Between a tug's batteries and its electronics stands a removable wall that keeps dropped tools and drips off the electronics; it goes in from above, with the hood open. Heights are from the battery floor, widths from the centre line. The bay is 460 mm wide up to the decks at 151. Above them the electronics' opening is 305 to each side, slants in at the top and ends at 301, with a 30 mm gutter standing forward round it. The opening's frame leans back, 59 mm behind the wall at the decks and 88 at the opening's top. The hood's rim allows 329 to each side and a height of 322. On the left deck the hood's catch starts at 323, 19 to 25 mm behind the wall, and reaches a height of 167. A cable hose, 34 mm in its grooves, crosses at 210.5 to the right, height 178, and is already in place. Its grooves are 3 mm wide and its ribs 40 mm across. Its saddle stands 4 mm ahead of the wall, from 192 to the right outward, and ends at a height of 169. The batteries start 24 mm ahead. The floor has M5 threads at ±175, 11 mm ahead of the wall. 1,000 a year.

It must drop in past a fixed hose and still shed drips. I make it as a lid on edge: 2 mm S235, laser-cut, six bends, four welded corners, powder-coated.

Five flanges along top, shoulders and sides fold back over the gutter. They are 57 mm deep at the decks and 88 at the top, following the leaning frame, and stop 2 to 3 mm short of it. A drip must then pass the flange and climb the gutter. Flanges that stopped 1 mm short of the corners between them would leave these open by 3 to 6 mm, and the upper two would let a drip fall inside the wall, ahead of the gutter. So the flanges run on past each corner until their inner edges are less than 0.4 mm apart, and are welded there from outside before coating. The weld also fills the notch between the bends, which at the upper corners is up to 2.4 mm wide inside and 4.4 mm outside. Outside they reach 321 to each side and 316 high, inside the hood's rim and 2 mm from its catch.

On the right a slot 38 mm wide, open at the bottom, drops over the hose and into one of its grooves. Its round top ends at a height of 196. Below the hose the wall has to stay open, or it couldn't drop in. That leaves a gap 40 mm wide to the bay's side and 161 mm high, through which a dropped tool could reach the electronics. I therefore ask the designer of the hose's saddle to carry it down to the floor between 192 and the bay's side: a strip 38 mm wide and 151 mm high, cut to the bay's bends and welded in. Seen from the batteries, a slit of 2 mm is left beside the wall, and the foot drops in past the strip. The wall needs this strip to keep tools out there.

The foot folds forward by 19 mm, which leaves about 5 mm to the batteries. Two screws there hold the panel, and a screwdriver reaches them from above.

The part in FreeCAD (millimetres):

```python
"""Access panel. Drawn on its front face; top, shoulders and sides fold back to the housing, the foot forward.
The four corners between the flanges that fold back are welded shut.

The part's x is to the right, its y the height above the ground (the battery floor is at 259), and its z runs back to the housing.
In the names and helpers below that place it in the tug, y runs forward and z is the height above the ground.
"""

import math
import FreeCAD as App
import Part
from FreeCAD import Vector


def pair(size, middle=0):
    return (middle - size, middle + size)


THIN = 2
SHEET = 3
PLATE = 6
BEND_RADIUS = {THIN: 2, SHEET: 3, PLATE: 8}
CLEAR = {3: 3.4, 4: 4.5, 5: 5.5, 6: 6.6, 8: 9, 10: 11}
HALF = 359
LEAN = 11  # degrees by which the tug's rear face, and the opening's frame with it, lean back
REAR_Z = 235
DECK_Z = 410
SHOULDER_Z = 462
TOP_Z = 660
TOP_HALF = 245
HOUSING_D = 95
FLOOR_Z, BAY_HALF = 253, 230  # underside of the floor, and the battery bay
BAY_Z = FLOOR_Z + PLATE
SHOULDER_RUN = (HALF - TOP_HALF) / (TOP_Z - SHOULDER_Z)


def lean_y(z, depth=0):
    """y of the leaning plane that lies depth in front of the rear face."""
    return depth / math.cos(math.radians(LEAN)) - (z - REAR_Z) * math.tan(math.radians(LEAN))


def gable(bottom, top, inset=0):
    """The body's chamfered cross-section as (x, z), from the right foot over the top to the left."""
    slant = math.hypot(1, SHOULDER_RUN)
    right = [(HALF - inset, bottom), (HALF - inset, SHOULDER_Z - inset * (slant - 1) / SHOULDER_RUN),
             (HALF - (top - SHOULDER_Z) * SHOULDER_RUN - inset * slant, top)]
    return right + [(-x, z) for x, z in reversed(right)]


ACCESS_Y, ACCESS_TOP, ACCESS_INSET, ACCESS_FOOT = 122, 575, 38, 19
ACCESS_NOTCH = (190, 228, 455)  # open at the bottom; below the hose, the hose's saddle has to be carried down to close it
ACCESS_SEAM = 0.2  # by which each flange stays short of its neighbour, for the weld
ACCESS_SCREWS = [(x, ACCESS_Y + 11) for x in pair(175)]


def outline(corners):
    """A face through corners (x, y); (x, y, r) is rounded."""
    points = [Vector(c[0], c[1], 0) for c in corners]
    bends = []
    for i, corner in enumerate(corners):
        p = points[i]
        if len(corner) == 3:
            radius = corner[2]
            back = (points[i - 1] - p).normalize()
            ahead = (points[(i + 1) % len(points)] - p).normalize()
            half = back.getAngle(ahead) / 2
            length = radius / math.tan(half)
            middle = p + (back + ahead).normalize() * (radius / math.sin(half) - radius)
            bends.append((p + back * length, middle, p + ahead * length))
        else:
            bends.append((p, None, p))
    edges = []
    for i, (start, middle, end) in enumerate(bends):
        edges.append(Part.LineSegment(bends[i - 1][2], start).toShape())
        if middle is not None:
            edges.append(Part.Arc(start, middle, end).toShape())
    return Part.Face(Part.Wire(edges))


def plate(corners, thickness):
    return outline(corners).extrude(Vector(0, 0, thickness))


def flat(points):
    return Part.Face(Part.makePolygon([*points, points[0]]))


def flange(a, b, thickness, angle, corners):
    """Folds a flange on the edge a-b of a plate (metal to its left); a positive angle folds up.
    Its corners are measured from the middle of that edge, with y outward."""
    along, through, radius = (b - a).normalize(), Vector(0, 0, thickness), BEND_RADIUS[thickness]
    if angle > 0:
        centre, axis = a + Vector(0, 0, thickness + radius), along * -1
    else:
        centre, axis = a - Vector(0, 0, radius), along
    bend = flat([a, b, b + through, a + through]).revolve(centre, axis, abs(angle))
    fold = App.Placement(Vector(0, 0, 0), App.Rotation(axis, abs(angle)), centre)
    middle, edge, face = (fold.multVec(p) for p in ((a + b) * 0.5, a, (a + b) * 0.5 + through))
    x_dir, z_dir = (edge - middle).normalize(), (face - middle).normalize()
    place = App.Placement(middle, App.Rotation(x_dir, z_dir.cross(x_dir), z_dir, "ZXY"))
    return [bend, plate(corners, thickness).transformed(place.toMatrix())]


turn = BEND_RADIUS[THIN] + THIN
edge = gable(DECK_Z + 1, ACCESS_TOP - turn, ACCESS_INSET + turn)
(left, right, top), foot, ear = ACCESS_NOTCH, BAY_Z + turn, DECK_Z + 1
reach = lambda z: ACCESS_Y - turn - lean_y(z - turn, HOUSING_D) - 1.5
ends = [Vector(x, y, 0) for x, y in edge]
corner_angles = [(b - a).getAngle(c - b) for a, b, c in zip(ends, ends[1:], ends[2:])]
# How far the flanges run past each corner of the edge, so that their inner edges meet; the two outer ends are free
past = [-ACCESS_SEAM, *[BEND_RADIUS[THIN] * math.tan(angle / 2) - ACCESS_SEAM for angle in corner_angles], -ACCESS_SEAM]

panel = plate([*edge, (4 - BAY_HALF, ear, 3), (4 - BAY_HALF, foot + 8, 4), (-left, foot + 8, 2), (-left, foot), (left, foot),
               (left, top, 18), (right, top, 18), (right, ear, 3)], THIN)
flanges = []
for a, b, past_a, past_b in zip(ends, ends[1:], past, past[1:]):
    half = (b - a).Length / 2
    way = (b - a).normalize() * ACCESS_SEAM
    flanges += flange(a + way, b - way, THIN, 90,
                      [(half + past_a, 0), (half + past_a, reach(a.y), 2), (-half - past_b, reach(b.y), 2), (-half - past_b, 0)])
flanges += flange(Vector(-left, foot, 0), Vector(left, foot, 0), THIN, -90,
                  [(left, 0), (left, ACCESS_FOOT - THIN, 3), (-left, ACCESS_FOOT - THIN, 3), (-left, 0)])
panel = panel.multiFuse(flanges).removeSplitter()
for x, y in ACCESS_SCREWS:
    panel = panel.cut(Part.makeCylinder(CLEAR[5] / 2, THIN, Vector(x, BAY_Z, ACCESS_Y - y), Vector(0, 1, 0)))

result = panel
Part.show(result)
```
